Design the jaw that stays still in a pair of long-nose locking pliers. Take the moving jaw's pivot as datum, with the closed gripping line running forward from it and the tips 70.5 mm ahead.

The jaw sits rigidly in a steel channel, 7 mm wide inside with 2.25 mm inner corner radii. The channel leans 9.5 degrees to the gripping line, and its back's inner face lies 10 mm from the pivot. The jaw goes in from the front. On each wall a stud 0.6 mm high and 3.2 mm wide at its foot stands 14.9 mm ahead of the pivot and 2.6 mm toward the back, measured along the channel; the studs set the depth. The moving jaw's lug sweeps a 6.1 mm radius.

The opposite face has 24 grooves at 1.35 mm pitch from the tip, six at 2.1 mm, then a wire-cutting blade from 23 to 13.5 mm ahead of the pivot. The nose must enter a slot 8 mm wide, 25 mm deep.

Tip load: 1.65 kN at worst. Channel and jaw are heat treated together. 200,000 a year.

A slim nose under 1.65 kN calls for hard, tough steel. Taken as a 6.5 mm square 20.5 mm from the tip, it sees 1,650 × 20.5 × 6 / 6.5³ = 740 MPa. I use 42CrMo4, drop forged with 6 degrees of draft and hardened to 50 HRC.

The nose is 7.0 mm wide at 25 mm depth. Its teeth match the opposite face and run straight across, so one broach cuts them with the cutter's face. That face leans back 0.6 degrees, so the tips meet before the blade does. Against the blade stands a flat anvil, 2.2 mm wide, thinned from both sides.

The tang is ground to 6.96 mm and its back broached to the channel's corners, which leaves 0.02 mm a side for copper braze. The joint has no play and survives hardening. Grooves 3.8 mm wide and 0.9 mm deep clear the studs by 0.3 mm, and only their ends stop on them. The tang keeps 7.2 mm from the pivot, clear of the lug.

CAD program (CadQuery, mm):

```python
"""Fixed jaw."""

from math import cos, radians, sin, tan
import cadquery as cq

JAW_TILT = 9.5
SHEET = 1.5
DRAFT = 6
EDGE_R = 0.8
TIP_X = -70.5
NOSE = [(-71, -0.6, 4.1, 4.6, 1.2), (-22, 0.6, 13.1, 9.2, 2.8)]  # x, face, back, width, radius of the back
STEP_AT, STEP_R = (-35, 0.5), 11.5  # where the nose steps down to the plate
GROUND_X = STEP_AT[0] + STEP_R
FINE_PITCH, FINE_TEETH, FACE_ANGLE = 1.35, 24, 2
COARSE_PITCH, COARSE_ROOTS = 2.1, (2.6, 2.9, 3.0, 2.9, 2.7, 2.3)
BROACH_T = 12  # the body of a broach, behind its edge
CUTTER_X, BEVEL, ANVIL_L, ANVIL_W, ANVIL_H = (-23, -13.5), 35, 6.5, 2.2, 3
LEAD = 0.6  # degrees by which the tips meet before the wire cutter, which shuts as the noses spring
FIXED_PLATE = [(-36, 9.6, 1.5), (-36, 4, 1.5), (-26.5, 4, 1), (-23.5, -0.4, 1.3), (-13, -0.4, 3)]
CHANNEL = 7
FOLD_R = 2.25
BACK_Y = 11.5  # the outside of the channel's back
HALF = CHANNEL / 2
TRACK_Y = BACK_Y - SHEET  # the inside of the channel's back
FOLD_Y = TRACK_Y - FOLD_R
DIMPLE_AT, DIMPLE_D, DIMPLE_H = (-14.9, 2.6), 2, 0.6  # pressed before the jaw goes in, not staked after
GROOVE_PLAY, GROOVE_L, GROOVE_FILLET = 0.3, 14, 0.5  # the tang's milled grooves clear the dimples at floor and flanks
GROOVE_R, GROOVE_DEPTH = DIMPLE_D / 2 + DIMPLE_H, DIMPLE_H + GROOVE_PLAY
GROOVE_X, GROOVE_W = DIMPLE_AT[0] - GROOVE_R, 2 * (GROOVE_R + GROOVE_PLAY)
LUG_ROOM = 7.2  # from the pivot, at the origin, to the tang, which stands well clear of the moving jaw where both stay as forged
TANG = [(-LUG_ROOM, 1.2, 2), (-LUG_ROOM, LUG_ROOM, 4.4), (6, LUG_ROOM, 1.5), (6, TRACK_Y + 0.3, 1.5), (-21, TRACK_Y + 0.3, 8)]  # of the fixed jaw; it runs on over the moving jaw's lug
BRAZE_GAP = 0.02
TANG_T = CHANNEL - 2 * BRAZE_GAP


def turn(x, y, angle):
    """The point (x, y), turned about the origin by angle in degrees."""
    a = radians(angle)
    return x * cos(a) - y * sin(a), x * sin(a) + y * cos(a)


def profile(workplane, corners):
    """A closed wire on a workplane, through corners (x, y, radius)."""
    for i, (x, y, r) in enumerate(corners):
        corner = start = cq.Vector(x, y)
        if r:
            u = (cq.Vector(*corners[i - 1][:2]) - corner).normalized()
            v = (cq.Vector(*corners[(i + 1) % len(corners)][:2]) - corner).normalized()
            half = u.getAngle(v) / 2
            start = corner + u * (r / tan(half))
            middle = corner + (u + v).normalized() * (r / sin(half) - r)
            end = corner + v * (r / tan(half))
        workplane = workplane.lineTo(start.x, start.y) if i else workplane.moveTo(start.x, start.y)
        if r:
            workplane = workplane.threePointArc((middle.x, middle.y), (end.x, end.y))
    return workplane.close()


def tooth_roots():
    """The roots of the 90 degree grooves, from the tip."""
    fine = [(TIP_X + FINE_PITCH * (k + 0.5), FINE_PITCH * (0.5 + k * tan(radians(FACE_ANGLE)))) for k in range(FINE_TEETH)]
    return fine + [(TIP_X + FINE_PITCH * FINE_TEETH + COARSE_PITCH * (k + 0.5), y) for k, y in enumerate(COARSE_ROOTS)]


def tooth_line(lead=0):
    """The edge of the broach that cuts the teeth and the wire cutter's face, which it sets back by the angle lead."""
    roots = tooth_roots()
    line = [(roots[0][0] - roots[0][1] - BROACH_T, -BROACH_T), roots[0]]
    for (x0, y0), (x1, y1) in zip(roots, roots[1:]):
        fall = (x1 - x0 + y0 - y1) / 2
        line += [(x0 + fall, y0 - fall), (x1, y1)]
    heel, end, rise = sum(roots[-1]), CUTTER_X[1] + 4, -tan(radians(lead))
    return [*line, (heel - heel * rise, heel * rise), (end, end * rise), (end, -BROACH_T)]


def seat_section():
    """Of the broach that shapes the tang's back to the inside of the channel: (y, z), as the jaw lies in the handle."""
    half = [(TRACK_Y - BRAZE_GAP, HALF, FOLD_R), (FOLD_Y - 0.5, HALF, 0), (FOLD_Y - 0.5, HALF + 1, 0), (TRACK_Y + BROACH_T, HALF + 1, 0)]
    return half + [(a, -b, radius) for a, b, radius in reversed(half)]


def nose(top):
    """The upper half of a jaw's forged nose, on +y; it steps down to the plate's face at top."""
    lean = tan(radians(DRAFT))
    sections = []
    for x, face, back, width, r in NOSE:
        z = width / 2
        corners = [(face, 0, 0), (back, 0, 0), (back - z * lean, z, r), (face + z * lean, z, 0)]
        sections.append(profile(cq.Workplane("YZ", origin=(x, 0, 0)), corners).val())
    end = cq.Workplane(cq.Plane((TIP_X, 0, 0), (0, 1, 0), (1, 0, -lean))).rect(40, 40).extrude(-5)
    step_plane = cq.Plane((*STEP_AT, 0), (*turn(1, 0, -20), 0), (*turn(1, 0, -110), 0))
    step = profile(
        cq.Workplane(step_plane),
        [(STEP_R + top * lean, 0, 0), (STEP_R, top, 1), (STEP_R - 2.5, top + 2.5, 0), (25, top + 2.5, 0), (25, 0, 0)],
    ).revolve(120, (0, 0, 0), (0, 1, 0))
    return cq.Workplane(obj=cq.Solid.makeLoft(sections)).cut(end).cut(step)


def plate(corners, top):
    """The upper half of a jaw's forged plate."""
    return profile(cq.Workplane("XY"), corners).extrude(top, taper=DRAFT).faces(">Z").edges().fillet(EDGE_R)


def fixed_forging():
    """The upper half of the fixed jaw before it is cut."""
    z, tang = ANVIL_W / 2, [(*turn(x, y, -JAW_TILT), r) for x, y, r in TANG]
    # the anvil is thinned from both sides
    thinning = (
        cq.Workplane("XY", origin=(CUTTER_X[0] + ANVIL_L / 2, 0, z))
        .placeSketch(cq.Sketch().rect(ANVIL_L, 2 * ANVIL_H).vertices().fillet(1))
        .extrude(3, taper=-BEVEL)
    )
    return (
        plate(FIXED_PLATE + tang, TANG_T / 2)
        .cut(thinning)
        .edges()
        .filter(lambda e: abs(e.Center().z - z) < 0.01 and e.Center().y > 0.5)
        .fillet(0.8)
        .union(nose(TANG_T / 2))
    )


def groove():
    """In the tang's upper face, as the jaw lies in the handle. Only its end meets the handle's dimple."""
    return (
        cq.Workplane("XY", origin=(GROOVE_X + GROOVE_L / 2, DIMPLE_AT[1], TANG_T / 2 - GROOVE_DEPTH))
        .rect(GROOVE_L, GROOVE_W)
        .extrude(2 * GROOVE_DEPTH)
        .edges("|Z")
        .fillet(GROOVE_R)
        .faces("<Z")
        .edges()
        .fillet(GROOVE_FILLET)
    )


teeth = cq.Workplane("XY").polyline(tooth_line(LEAD)).close().extrude(6, both=True)
seat = profile(cq.Workplane("YZ"), seat_section()).extrude(-GROUND_X, both=True)

result = (
    fixed_forging()
    .cut(groove().rotate((0, 0, 0), (0, 0, 1), -JAW_TILT))
    .mirror("XY", union=True)
    .cut(teeth)
    .cut(seat.rotate((0, 0, 0), (0, 0, 1), -JAW_TILT))
)
```
